The tow bar of a 450 kg camera robot ends in a handlebar that must come off for transport, and this part joins the two. Below is the pole, a steel tube of 25 mm outside diameter, its end reamed to 18 mm for a depth of 55 mm. Two 5.3 mm holes cross it, 21.5 and 40.5 mm below the end, and a 1.5 mm shim ring lies on the end face. Above is the handlebar, a steel tube of 22 mm whose level axis runs 76.5 mm above the pole's end, square to the cross holes; it may be joined for good. Two hands on the grips can twist the joint with 65 N m. Sixty a year.

Everything here is round about one axis except the handlebar's seat, so I turn it from S355 bar. The lower end is a spigot of 17.96 mm, a sliding fit in the reamed tube, 55 mm long below its shoulder. With the shim ring under the shoulder its tip stays 1.5 mm off the socket's floor, so the shoulder seats first.

Two 5.3 mm holes take M5 through bolts. Each bolt is cut in two planes 18 mm apart, so 65 N m puts 65,000/(2 × 18) = 1.8 kN on a plane, about 127 MPa in an M5.

Above the shoulder the body is 25 mm, flush with the pole. A 22 mm saddle milled across its top cradles the handlebar 7 mm deep, which locates it and gives a curved seam to weld. The holes are drilled in a jig, and the part is coated after welding, with the spigot masked: 0.05 mm of paint all round would make it 18.06 mm, too thick for the socket.

The part in build123d (millimetres):

```python
"""Pole head. z = 0 is its shoulder, which lies on the shim ring, 1.5 above the pole's end; the handlebar runs along x."""

from typing import NamedTuple
from build123d import *

FRONT = (1, 0, 0)
LEFT = (0, 1, 0)
RIGHT = (0, -1, 0)
PITCH = {3: 0.5, 4: 0.7, 5: 0.8, 6: 1, 8: 1.25, 10: 1.5, 12: 1.75, 16: 2, 20: 2.5}  # ISO 261 coarse
SLIP = 0.04


class Holes(NamedTuple):
    """A pattern of like holes: their mouths, the way out of the metal, size and depth."""
    at: list
    way: tuple
    d: float
    deep: float
    kind: str = "drilled"  # or "tapped" (blind), "tapped through", "reamed" (blind), "reamed through"
    sink: tuple = (0, 0)  # counterbore: diameter, depth
    fine: float = 0  # pitch of a fine thread
    cone: float = 0  # diameter of a 90 degree countersink or lead-in
    jigged: bool = False  # on the drill press: a 118 degree point, and reamed to the foot

    @property
    def pitch(self):
        return self.fine or PITCH[self.d]

    @property
    def blind(self):
        return self.kind in ("tapped", "reamed")

    @property
    def core(self):
        """The drill that goes before the tap or reamer."""
        return round(self.d - self.pitch + 0.01, 1) if "tapped" in self.kind else round(self.d - 0.2, 1)

    @property
    def run_out(self):
        """How far that drill goes beyond a blind thread or reamed seat."""
        return 3 * self.pitch if "tapped" in self.kind else 0 if self.jigged else 0.6

    def seats(self, frame=Location(), lift=0):
        """Where the screw heads bear, lift above the mouths, on a piece that stands at frame."""
        return [frame * facing(Vector(p) + Vector(self.way) * (lift - self.sink[1]), self.way) for p in self.at]

    def threads(self):
        return [thread(self.d, p, Vector(p) - Vector(self.way) * self.deep, False, self.pitch) for p in self.at]


class Seat(NamedTuple):
    """A machined round recess: centre of its mouth, the way out, diameter, depth, lead-in, and how far it is cleared above."""
    at: tuple
    way: tuple
    d: float
    deep: float
    lead: float = 0
    over: float = 0


class Pocket(NamedTuple):
    """A milled face or pocket: its outline on the floor's plane, and how high it is cleared."""
    floor: Plane
    outline: Sketch
    high: float


def facing(at, way):
    """A place whose z points along way."""
    return Location(Plane(at, x_dir=LEFT if abs(Vector(way).X) > 0.5 else FRONT, z_dir=way))


def thread(d, start, end, male=True, pitch=None):
    return {"male": male, "d": d, "pitch": pitch or PITCH[d], "from": list(start), "to": list(end)}


def outline(points, r=0):
    with BuildSketch() as sketch:
        Polygon(*points, align=None)
        if r:
            fillet(sketch.vertices(), r)
    return sketch.sketch


def turn(profile, place=Location(), mode=Mode.ADD):
    """Revolves a profile of (radius, z) points about the z axis of a place."""
    revolve(place * (Plane.XZ * outline(profile).face()), Axis(Plane(place).origin, Plane(place).z_dir), mode=mode)


def cutter(f):
    """The metal that one hole or seat takes away, with its mouth at the origin."""
    r = f.d / 2
    if isinstance(f, Seat):
        wall = [(r + f.lead, f.over + 0.01), (r + f.lead, 0), (r, -f.lead)] if f.lead else [(r, f.over + 0.01)]
        profile = [(0, f.over + 0.01), *wall, (r, -f.deep), (0, -f.deep)]
    else:
        wall = [(f.sink[0] / 2, 0.01), (f.sink[0] / 2, -f.sink[1]), (r, -f.sink[1])] if f.sink[0] else [(r, 0.01)]
        if f.cone:
            wall = [(f.cone / 2 + 0.01, 0.01), (r, r - f.cone / 2)]
        tip = f.deep + f.run_out if f.blind else 0
        foot = [(r, -f.deep), (f.core / 2, -f.deep), (f.core / 2, -tip), (0, -tip - (0.3 if f.jigged else 0.18) * f.core)] if f.blind else [(r, -f.deep - 0.01), (0, -f.deep - 0.01)]
        profile = list(dict.fromkeys([(0, 0.01), *wall, *foot]))
    return Solid.revolve(Plane.XZ * outline(profile).face(), 360, Axis.Z)


def machine(*features):
    """Cuts holes, seats and pockets out of the part being built."""
    tools = []
    for f in features:
        if isinstance(f, Pocket):
            tools.append(Solid.extrude(f.floor * f.outline.face(), f.floor.z_dir * f.high))
        else:
            tool = cutter(f)
            tools += [facing(p, f.way) * tool for p in ([f.at] if isinstance(f, Seat) else f.at)]
    add(tools, mode=Mode.SUBTRACT)


def turned(profile, *features):
    """A round piece about z, with its holes."""
    with BuildPart() as piece:
        turn(profile)
        if features:
            machine(*features)
    return piece.part


TOW_D = 25
BAR_Z = 1183
BAR_D = 22
SEAM_Z = 1108
POLE_SPIGOT_L = 55
POLE_SCREWS = (23, 42)
SADDLE_DROP = 4
POLE_SPIGOT_D = 18
POLE_BOLT = (5, 5.3)
SADDLE_Z = BAR_Z - SEAM_Z
POLE_HEAD_HOLES = Holes([(0, -POLE_SPIGOT_D / 2, -z) for z in POLE_SCREWS], RIGHT, POLE_BOLT[1], POLE_SPIGOT_D)
POLE_SADDLE = Seat((TOW_D / 2, 0, SADDLE_Z), FRONT, BAR_D, TOW_D + 0.5)


def pole_head_profile():
    r, spigot, top = TOW_D / 2, (POLE_SPIGOT_D - SLIP) / 2, SADDLE_Z - SADDLE_DROP
    return [(0, -POLE_SPIGOT_L), (spigot - 1, -POLE_SPIGOT_L), (spigot, 1 - POLE_SPIGOT_L), (spigot, 0), (r - 1, 0), (r, 1), (r, top), (0, top)]


result = turned(pole_head_profile(), POLE_SADDLE, POLE_HEAD_HOLES)
```
